A folding quadcopter's lower deck, 300 a year, takes on top, from its centre with the nose at -y: two 6 mm front pivot journals at (±32.5, -59); M4 posts at (±32.5, 59); M3 spacers at (±21.5, -44.5) and (0, -70.5); M3 standoffs at (±18.5, -99) and (±16, 114); 2 mm wall pegs at (±23.3, -18) and (±23.3, 25); and an M3 board stack on a 30.5 mm square. Below hang four M3 cargo posts, 43 x 53 mm about y = -8.25, a radio on M2 screws, 26 x 40 mm about y = 121, and its cover on M2 screws at (±19, 90.5) and (±24, 148). An M2 processor sits on a 20 mm square about y = -90. Each front arm leaves its pivot 36.7° forward of x and lifts 40 N at 203 mm. A cam on a washer with a 7.2 mm key pulls 280 N 16 mm out along it, and a 3 mm lock pin enters at 29.5 mm. Cargo pulls 95 N. Keep 43 mm clear round the camera axis at (0, -151).

Each arm brings 40 N x 203 mm = 8.1 N m to its pivot, so the plate must be stiff there and can be light elsewhere. I mill it from 3.5 mm 7075-T6. Ears reach 33 mm from each front pivot, past the lock pin, and an open notch in each lets the pin through. Next to it a slot keys the washer under the cam.

The inner face is pocketed to a 0.8 mm skin between ribs, and every hole keeps a land. Wider ribs join the front pivots, the waist and the rear posts. The journals sit in blind seats 1.5 mm deep, so the seat's wall locates them and not the screw.

The screws of rear posts, spacers, standoffs and board stack are countersunk in the underside. The cargo posts' screws are countersunk from above, since those posts hang below. Four windows save weight and pass cables. The front edge is hollowed by 10 mm between its corners, which stay about 44 mm from the camera axis.

The model, in CadQuery:

```python
"""Bottom plate. Drawn with its outer face up, and turned over about y in the aircraft."""

import math
import cadquery as cq

MOTOR_X, MOTOR_Y = 195, 180  # half of the motor rectangle
PIVOT_X, PIVOT_Y = 32.5, 59  # fold axes
ARM_ANGLE = math.degrees(math.atan2(MOTOR_Y - PIVOT_Y, MOTOR_X - PIVOT_X))
PLATE_T = 3.5
WAIST = 26  # half width of the plates between the arms
POCKET_R = 2.2
SKIN, RIM, RIB = 0.8, 1.2, 1  # what the pockets leave
M2_CLEAR = 2.4
M3_CLEAR = 3.4
M4_CLEAR = 4.5
M3_SINK = 6.8
M4_SINK = 9
SPACERS = [(21.5, 44.5), (-21.5, 44.5), (0, 70.5)]  # listed for the rear, and mirrored to the front by forward(); the outer two stop the arms, open and folded
NOSE_POST, TAIL_POST = (18.5, -99), (16, 114)  # standoffs
PEG_X, PEG_D, PEG_H, PEG_Y = 23.3, 2, 2, (-18, 25)  # pegs of the side panels
STACK_PITCH = 30.5  # standard flight stack, M3
NOSE_Y = -115
NOSE_HOLLOW = 10
EAR_R, EAR_IN, EAR_OUT, EAR_Y = 33, -15.5, 11.5, 76
JOURNAL_HOLE = 6.05
JOURNAL_SEAT = 1.5
PIVOT_CLEAR = 4.2
STUD_S = 16
LOCK_S = 29.5
LOCK_SLOT = 3.1
LOCK_FLARE = 1.5
LOCK_END = LOCK_S - 0.6  # the slots run on past the pin, so that it never stops the lever
KEY_X = (-3.6, 7.4)
KEY_W = 7.2
KEY_PLAY = 0.06
PLAY = 0.2
BELLY_Y = (-39.5, 23)
BELLY_MID = sum(BELLY_Y) / 2
RADIO_Y = 121
RADIO_HOLES = (26, 40)


def polar(r, angle):
    return r * math.cos(math.radians(angle)), r * math.sin(math.radians(angle))


def on_arm(s, t):
    """A point of the rear left arm's plan, in the plan of the body."""
    (a, b), (c, d) = polar(s, ARM_ANGLE), polar(t, ARM_ANGLE + 90)
    return PIVOT_X + a + c, PIVOT_Y + b + d


def both(points):
    """The points and their mirror images across the middle of the aircraft."""
    return [(side * p[0], *p[1:]) for p in points for side in (1, -1)]


def four(dx, dy, x=0, y=0):
    """The corners of a hole pattern."""
    return [(x + a * dx / 2, y + b * dy / 2) for a in (1, -1) for b in (1, -1)]


def whole(half):
    """A half outline, closed by its mirror image."""
    return list(half) + [(-p[0], *p[1:]) for p in reversed(half) if p[0]]


def outline(corners):
    """A closed wire through corners (x, y), or (x, y, radius) where one is rounded."""
    spots, runs = [cq.Vector(c[0], c[1], 0) for c in corners], []
    for k, c in enumerate(corners):
        here, back, ahead = spots[k], (spots[k - 1] - spots[k]).normalized(), (spots[(k + 1) % len(spots)] - spots[k]).normalized()
        half = back.getAngle(ahead) / 2
        if len(c) > 2 and c[2]:
            run = c[2] / math.tan(half)
            runs.append((here + back * run, here + (back + ahead).normalized() * (c[2] / math.sin(half) - c[2]), here + ahead * run))
        else:
            runs.append((here,))
    edges = []
    for run, following in zip(runs, runs[1:] + runs[:1]):
        if len(run) > 1:
            edges.append(cq.Edge.makeThreePointArc(*run))
        edges.append(cq.Edge.makeLine(run[-1], following[0]))
    return cq.Wire.assembleEdges(edges)


def slab(wire, height, holes=()):
    return cq.Solid.extrudeLinear(wire, list(holes), cq.Vector(0, 0, height))


def strip(a, b, width):
    """The outline of a flat bar with round ends, from centre to centre."""
    angle = math.degrees(math.atan2(b[1] - a[1], b[0] - a[0]))
    middle = ((a[0] + b[0]) / 2, (a[1] + b[1]) / 2, 0)
    return cq.Workplane("XY", origin=middle).slot2D(math.dist(a, b) + width, width, angle)


def disc(x, y, r):
    return cq.Wire.makeCircle(r, cq.Vector(x, y, 0), cq.Vector(0, 0, 1))


def pockets(area, rim, lands, ribs, depth):
    """What a cutter clears of an area, inside its rim and round lands (x, y, diameter) and ribs (from, to, width)."""
    round_lands = [cq.Face.makeFromWires(disc(x, y, d / 2 + POCKET_R)) for x, y, d in lands]
    kept = [cq.Face.makeFromWires(strip(a, b, width + 2 * POCKET_R).val()) for a, b, width in ribs]
    centres = cq.Face.makeFromWires(area.offset2D(-rim - POCKET_R)[0])
    centres = centres.cut(*round_lands).cut(*kept).clean()
    solids = []
    for face in centres.Faces():
        if face.Area() > 4:
            islands = []  # only round lands stand free of the rim and the ribs
            for wire in face.innerWires():
                edge = wire.Edges()[0]
                middle = edge.arcCenter()
                islands.append(disc(middle.x, middle.y, edge.radius() - POCKET_R))
            solids.append(slab(face.outerWire().offset2D(POCKET_R)[0], depth, islands))
    return solids


def near(body, points):
    """The upright edge nearest to each point of the plan."""
    upright = body.edges("|Z")
    return body.newObject([upright.edges(cq.selectors.NearestToPointSelector((x, y, PLATE_T / 2))).val() for x, y in points])


EAR_START = (WAIST - on_arm(0, EAR_IN)[0]) / math.cos(math.radians(ARM_ANGLE))
EAR_END = (EAR_Y - 1 - on_arm(0, EAR_OUT)[1]) / math.sin(math.radians(ARM_ANGLE))
EAR = [(*on_arm(EAR_START, EAR_IN), 4), on_arm(math.sqrt(EAR_R ** 2 - EAR_IN ** 2), EAR_IN), on_arm(math.sqrt(EAR_R ** 2 - EAR_OUT ** 2), EAR_OUT), (*on_arm(EAR_END, EAR_OUT), 4)]
LOBE = [(WAIST, 30, 6), (41, 60, 4), (37, 67, 4), (27.5, 73, 3)]  # round the far end of a post
HOLDER_POSTS, POD_SCREWS = four(43, 53, 0, BELLY_MID), both([(19, 90.5), (24, 148)])
PEGS = both([(PEG_X, y) for y in PEG_Y])
PROCESSOR_AT, PROCESSOR_PITCH = (0, -90), 20
STACK = four(STACK_PITCH, STACK_PITCH)
PROCESSOR_SCREWS = four(PROCESSOR_PITCH, PROCESSOR_PITCH, *PROCESSOR_AT)
RADIO_SCREWS = four(*RADIO_HOLES, 0, RADIO_Y)


def forward(points):
    return [(p[0], -p[1], *p[2:]) for p in points]


PIVOTS = both([(PIVOT_X, PIVOT_Y)])
BOTTOM_HOLES = [(forward(PIVOTS), PIVOT_CLEAR, None), (PIVOTS, M4_CLEAR, M4_SINK), (forward(SPACERS) + both([NOSE_POST, TAIL_POST]) + STACK, M3_CLEAR, M3_SINK),
                (HOLDER_POSTS, M3_CLEAR, None), (RADIO_SCREWS + PROCESSOR_SCREWS, M2_CLEAR, None), (POD_SCREWS, 2, None)]  # the last are tapped M2
BOTTOM_SUNK = [(HOLDER_POSTS, M3_CLEAR, M3_SINK)]
BOTTOM_SEATS = [(forward(PIVOTS), JOURNAL_HOLE, JOURNAL_SEAT), (PEGS, PEG_D + 2 * PLAY, PEG_H + 0.4)]
BOTTOM_WINDOWS = [whole([(10.5, -36, 3), (10.5, 20, 3)]), whole([(6, 38, 3), (6, 76, 3)]), whole([(11, 108, 3), (11, 136, 3)]),
                  whole([(6.5, -81, 3), (6.5, -99, 3)])]  # cable ways and lightening; the last opens the processor's card slot
BOTTOM_HALF = [(12, NOSE_Y + NOSE_HOLLOW, 20), (25.5, NOSE_Y, 2), (26, -EAR_Y, 8)] + forward(EAR[::-1]) + LOBE + [(26, 116, 20), (29, 153, 4)]
cross_ribs = lambda *ys: [((0, y), (WAIST, y), RIB) for y in ys]
EAR_RIBS = [(on_arm(3, 0), on_arm(EAR_R, 0), 23), (on_arm(-9, 0), on_arm(0, 0), 10), (on_arm(0, 0), SPACERS[0], 6)]
turned_over = lambda ribs: [(*forward([a, b]), width) for a, b, width in ribs]
BOTTOM_RIBS = [*turned_over(EAR_RIBS), ((0, -PIVOT_Y), (PIVOT_X, -PIVOT_Y), 4), ((23.5, -44), (23.5, 34), 4), ((23.5, 34), (PIVOT_X + 2, PIVOT_Y), 4), ((0, -70.5), (0, -PIVOT_Y), RIB),
               *cross_ribs(-78, 24, 82, 141), *[((STACK_PITCH / 2, y), (WAIST, y), 3) for y in (-STACK_PITCH / 2, STACK_PITCH / 2)], (TAIL_POST, (WAIST, TAIL_POST[1]), RIB)]


def plate_pockets(half, ribs, holes, depth):
    """Every hole keeps a land."""
    lands = [(x, y, (sink or d + 1.6) + 0.6) for places, d, sink in holes for x, y in places]
    return pockets(outline(whole(half)), RIM, lands, ribs + [(*both([a])[1:], *both([b])[1:], w) for a, b, w in ribs], depth)


def on_ear(side, s, t):
    """A point of a front ear's plan."""
    x, y = on_arm(s, t)
    return side * x, -y


# the plate with the ears' rounded ends
plate = cq.Workplane(obj=slab(outline(whole(BOTTOM_HALF)), PLATE_T))
for side in (1, -1):
    a, b = (on_ear(side, math.sqrt(EAR_R ** 2 - t ** 2), t) for t in (EAR_IN, EAR_OUT))
    plate = plate.union(cq.Workplane("XY").moveTo(*a).threePointArc(on_ear(side, EAR_R, 0), b).close().extrude(PLATE_T))
tips = forward(both(EAR[1:3]))
plate = near(plate, tips).fillet(2)

# notches for the lock pins and slots for the cam washers' keys
for side in (1, -1):
    plate = plate.cut(strip(on_ear(side, LOCK_END, 0), on_ear(side, EAR_R + 2, 0), LOCK_SLOT).extrude(PLATE_T))
    plate = plate.cut(strip(on_ear(side, STUD_S + KEY_X[0] + KEY_W / 2, 0), on_ear(side, STUD_S + KEY_X[1] - KEY_W / 2, 0), KEY_W + KEY_PLAY).extrude(PLATE_T))
mouths = [on_ear(side, EAR_R, t * LOCK_SLOT / 2) for side in (1, -1) for t in (1, -1)]
plate = near(plate, mouths).fillet(LOCK_FLARE)

for window in BOTTOM_WINDOWS:
    plate = plate.cut(cq.Workplane(obj=slab(outline(window), PLATE_T)))

# holes from the outer face
outer = cq.Workplane("XY", origin=(0, 0, PLATE_T))
for places, d, sink in BOTTOM_HOLES:
    spots = plate.copyWorkplane(outer).pushPoints(places)
    plate = spots.cskHole(d, sink, 90) if sink else spots.hole(d)

# seats and countersinks in the inner face, whose y axis runs forward
inner = cq.Workplane(cq.Plane(origin=(0, 0, 0), xDir=(1, 0, 0), normal=(0, 0, -1)))
for places, d, depth in BOTTOM_SEATS:
    plate = plate.copyWorkplane(inner).pushPoints(forward(places)).hole(d, depth)
for places, d, sink in BOTTOM_SUNK:
    plate = plate.copyWorkplane(inner).pushPoints(forward(places)).cskHole(d, sink, 90)

for pocket in plate_pockets(BOTTOM_HALF, BOTTOM_RIBS, BOTTOM_HOLES + BOTTOM_SUNK, PLATE_T - SKIN):
    plate = plate.cut(cq.Workplane(obj=pocket))

result = plate
```
